A robot's drive wheel sits on a sprung trailing arm. This part ends the arm's upward travel and keeps the coil spring in line.

- It hangs from the underside of a 4 mm steel shelf, at a 6.6 mm hole on the spring's axis.
- The spring has an inside diameter of 21.4 mm and is 74 mm long as fitted, from the shelf to the arm.
- The arm hinges 135 mm ahead of the wheel's axle and 183 mm ahead of the spring.
- The tyre may rise 10 mm from rest.
- Worst load: the whole robot with its payload, 87 kg, on one tyre. 853 N × 135/183 = 630 N.
- It meets the aluminium arm at a slight angle, and may rub on the spring.
- Dry, indoors. 80 a year.

Ten millimetres at the tyre are 10 × 183/135 = 13.6 mm at the spring. The spring space is 74 mm long, so a stop 60 mm long leaves 14 mm and ends the travel at about the right point.

Acetal rod suits the job: it slides on the spring, doesn't mark the aluminium and needs only sawing, facing and tapping. At 18 mm diameter it leaves 1.7 mm all round inside the coil, enough for the arm's swing and still close enough to guide it. Flat on its end face, 630 N gives under 4 MPa. Real contact starts at the edge, so both edges have a 1 mm chamfer.

Both ends have an M6 thread 14 mm deep, though only one is used. The piece is then symmetrical and can't be fitted upside down.

CAD program (build123d, mm):

```python
"""Bump stop. It hangs inside the spring, and guides it."""

from types import SimpleNamespace as Sizes
from build123d import *

PITCH = {2: 0.4, 2.5: 0.45, 3: 0.5, 4: 0.7, 5: 0.8, 6: 1, 8: 1.25}


def outline(*corners, plane=Plane.XZ):
    """A closed sketch through corners (u, v); (u, v, "c", size) is chamfered, (u, v, "r", size) rounded."""
    points = []
    for k, corner in enumerate(corners):
        if corner[2:3] == ("c",):
            here = Vector(corner[:2])
            points += [here + (Vector(other[:2]) - here).normalized() * corner[3] for other in (corners[k - 1], corners[(k + 1) % len(corners)])]
        else:
            points.append(Vector(corner[:2]))
    with BuildSketch(plane, mode=Mode.PRIVATE) as sketch:
        with BuildLine():
            Polyline(*points, close=True)
        make_face()
        for corner in corners:
            if corner[2:3] == ("r",):
                fillet(sketch.vertices().sort_by_distance((*corner[:2], 0))[0], corner[3])
    return sketch.sketch


def tapped(place, d, depth, blind=False, pitch=None):
    return Sizes(place=place, d=d, depth=depth, sink=0, ream=False, tap=True, blind=blind, pitch=pitch or PITCH[d])


def drill(holes):
    """Cuts the holes into the part that is being built. A blind thread's core hole runs three pitches further."""
    cutters = []
    for h in holes:
        corners = [(0, 0.5), (h.sink / 2, 0.5), (h.sink / 2, 0), (h.d / 2, (h.d - h.sink) / 2)] if h.sink else [(0, 0.5), (h.d / 2, 0.5)]
        corners.append((h.d / 2, -h.depth))
        if h.blind:
            core, floor = ((h.d - h.pitch) / 2, -h.depth - 3 * h.pitch) if h.tap else (h.d / 2, -h.depth)
            corners += [(core, -h.depth), (core, floor)] * h.tap + [(0, floor - 0.6 * core)]
        else:
            corners.append((0, -h.depth))
        cutters.append(h.place * Solid.revolve(outline(*corners).face(), 360, Axis.Z))
    add(cutters, mode=Mode.SUBTRACT)


FLIP = Rot(180, 0, 0)
BUMP_D = 18
BUMP_L = 60
BUMP_M = 6


def end_holes(length, d, depth):
    return [tapped(Pos(0, 0, length), d, depth, blind=True), tapped(FLIP, d, depth, blind=True)]


def bump_stop_holes():
    return end_holes(BUMP_L, BUMP_M, 14)


with BuildPart() as stop:
    revolve(outline((0, 0), (BUMP_D / 2, 0, "c", 1), (BUMP_D / 2, BUMP_L, "c", 1), (0, BUMP_L)), Axis.Z)
    drill(bump_stop_holes())

result = stop.part
```
